Spray guns hang in front of a closed column, while the carriage that lifts them runs inside. Design the arm that joins them on one side. Datum: the slot's middle in depth (forward is positive), the machine's middle plane, and the arm's mid-height.

- Inside, the carriage has a flat face 3 mm behind the slot's middle, with M10 threads 75 mm from the middle plane, 26 mm above and below.
- The column's side wall has its outer face at 155 mm. Guard strips leave 11 mm of the slot open. Just outside them, rubber lips close on the arm and rub along it.
- The column's front is 33.5 mm forward.
- In front, a plate has its back 75.5 mm forward, with 9 mm holes 196 mm out, 28 mm above and below.
- The slot is 1,320 mm tall, and travel is 1,200.
- Each arm takes 300 N downward, 113.5 mm forward, in a hard stop.
- 300 a year.

The arm must go sideways through the slot, forward past the column, then sideways again behind the plate. Two opposite bends in one strip of 6 mm S235 do that.

Six millimetres passes the 11 mm opening with 2.5 mm a side. The forward leg lies 162 mm out, 7 mm clear of the wall. The arm is 85 mm high, which leaves 17.5 mm at each end of the slot.

Sharp upper and lower edges would wear the rubber lips at every stroke, so they are rounded to 1 mm. This is done along the whole strip while it is still flat.

Twist governs, because the load sits forward: 300 x 113.5 = 34,000 N mm gives 3 x 34,000 / (85 x 6²) = 33 MPa and turns the inner leg about 0.35 degrees. The strength is ample, but the guns will dip a few millimetres in a hard stop.

The 11 and 9 mm holes are drilled after bending, so errors in the two bends do not shift their pitch.

The part in FreeCAD (millimetres):

```python
"""Holder arm."""

import FreeCAD as App
import Part
from FreeCAD import Vector

PLATE = 6
THICK = 8
BEND_R = {PLATE: 8, THICK: 12}  # inside radius on the brake
CLEAR = {3: 3.4, 4: 4.5, 5: 5.5, 6: 6.6, 8: 9, 10: 11, 12: 13}  # ISO 273 medium, but fine for M12
SLOT_X = (-228, -205)
HOLDER_H = 85
HOLDER_X = -300
HOLDER_BACK = HOLDER_X + THICK
ARM_X, ARM_ROOT, ARM_Y, ARM_TIP = sum(SLOT_X) / 2, 55, 162, 215
ARM_SCREW, HOLDER_SCREW = (75, 26), (196, 28)  # y, half the distance in z
ARM_EDGE_R = 1  # spares the rubber lips
X, Z = Vector(1, 0, 0), Vector(0, 0, 1)
SIDES = (-1, 1)


def drill(shape, points, way, d, depth):
    return shape.cut([Part.makeCylinder(d / 2, depth, Vector(*p), way) for p in points])


def rounded(points, radii):
    """The edges along the points, with an arc in each square corner."""
    edges, start = [], points[0]
    for before, corner, after, r in zip(points, points[1:], points[2:], radii):
        a = corner + (before - corner).normalize() * r
        b = corner + (after - corner).normalize() * r
        centre = a + b - corner
        middle = centre + (corner - centre).normalize() * r
        edges += [Part.makeLine(start, a), Part.Arc(a, middle, b).toShape()]
        start = b
    return edges + [Part.makeLine(start, points[-1])]


def folded(points, t):
    """The section of a sheet with square bends: one face follows the points, and the metal lies to their left."""
    points = [Vector(*p) for p in points]
    ways = [(b - a).normalize() for a, b in zip(points, points[1:])]
    left = [Z.cross(w) for w in ways]
    mitres = [left[0], *(a + b for a, b in zip(left, left[1:])), left[-1]]
    other = [p + m * t for p, m in zip(points, mitres)]
    bends = [a.cross(b).z > 0 for a, b in zip(ways, ways[1:])]
    edges = rounded(points, [BEND_R[t] + t * to_left for to_left in bends])
    edges.append(Part.makeLine(points[-1], other[-1]))
    edges += rounded(other[::-1], [BEND_R[t] + t * (not to_left) for to_left in bends[::-1]])
    edges.append(Part.makeLine(other[0], points[0]))
    return Part.Face(Part.Wire(edges))


def make_holder_arm():
    """Comes out through the slot and reaches round the front cover; x from the slot's middle, with forward negative."""
    back, front = PLATE / 2, HOLDER_BACK - ARM_X
    run = [(back, ARM_ROOT), (back, ARM_Y + PLATE), (front + PLATE, ARM_Y + PLATE), (front + PLATE, ARM_TIP)]
    section = folded([(x, y, -HOLDER_H / 2) for x, y in run], PLATE)
    arm = section.extrude(Z * HOLDER_H)
    arm = drill(arm, [(back, ARM_SCREW[0], s * ARM_SCREW[1]) for s in SIDES], -X, CLEAR[10], PLATE)
    arm = drill(arm, [(front, HOLDER_SCREW[0], s * HOLDER_SCREW[1]) for s in SIDES], X, CLEAR[8], PLATE)
    edges = [e for e in arm.Edges if isinstance(e.Curve, Part.Line) and abs(e.Curve.Direction.y) > 0.999]
    return arm.makeFillet(ARM_EDGE_R, edges)  # upper and lower edges; it runs on round the bends


result = make_holder_arm()
Part.show(result)
```
